We need 320 tubes a year to carry the rotors of an outdoor octocopter. Measured from the tube's inner end, a clamping sleeve with a 25.1 mm bore holds the first 36 mm and a motor pod with the same bore holds 353 to 388 mm; screw ends enter level from both sides, M3 at 4.5 and 27 mm and M2 at 370 mm. The rotor lifts with up to 28 N at 436 mm and reacts with 0.65 N·m about its own upright axis, and two 3.5 mm supply leads and a signal lead run inside, threaded through with a plug of 10.2 x 5.2 mm.

The bores ask for a 25 mm tube, 388 mm long, which leaves wall and material to choose. Drawn 6061-T6 with a 1 mm wall is sawn to length and cross-drilled on a jig, then deburred at both ends and inside the bore, so that no edge cuts the leads as they are pulled through.

Bending is worst at the sleeve's mouth: 28 N × 400 mm = 11.2 N·m on a section of 435 mm³ gives 26 MPa. The rotor rises about 1.6 mm on that length. A 2 mm wall would add 72 g to every arm for strength that isn't needed. The 23 mm bore passes the plug easily.

The holes are 3.2 mm for the M3 screws and 2.2 mm for the M2. They lie level with the tube's axis, where lift causes no bending stress, so they cost little strength. The screws in them keep the tube from turning or sliding if a clamp loosens.

The model, in build123d:

```python
"""Arm tube. x runs outward along its axis, and its inner end lies at x = 12."""

from build123d import *

TUBE_D = 25
TUBE_WALL = 1
TUBE_FROM, TUBE_TO = 12, 400
SLEEVE_PINS = (16.5, 39)
MOTOR_X = 448
NECK_PIN_X = -66
BELOW = (Align.CENTER, Align.CENTER, Align.MAX)
BACK = (0, 1, 0)


def facing(point, way):
    """The place at a point whose +z looks that way."""
    return Plane(origin=point, z_dir=way).location


def drill(places, d, depth):
    """Holes into the open part, each against its place's +z."""
    with Locations(*places):
        Cylinder(d / 2, depth, align=BELOW, mode=Mode.SUBTRACT)


PIN_HOLE, SMALL_PIN_HOLE = 3.2, 2.2  # close holes for M3 and M2
TUBE_HOLES = [*((x, PIN_HOLE) for x in SLEEVE_PINS), (MOTOR_X + NECK_PIN_X, SMALL_PIN_HOLE)]

with BuildPart() as part:
    with BuildSketch(Plane.YZ.offset(TUBE_FROM)):
        Circle(TUBE_D / 2)
        Circle(TUBE_D / 2 - TUBE_WALL, mode=Mode.SUBTRACT)
    extrude(amount=TUBE_TO - TUBE_FROM)
    for x, d in TUBE_HOLES:
        drill([facing((x, TUBE_D / 2, 0), BACK)], d, TUBE_D)

result = part.part
```
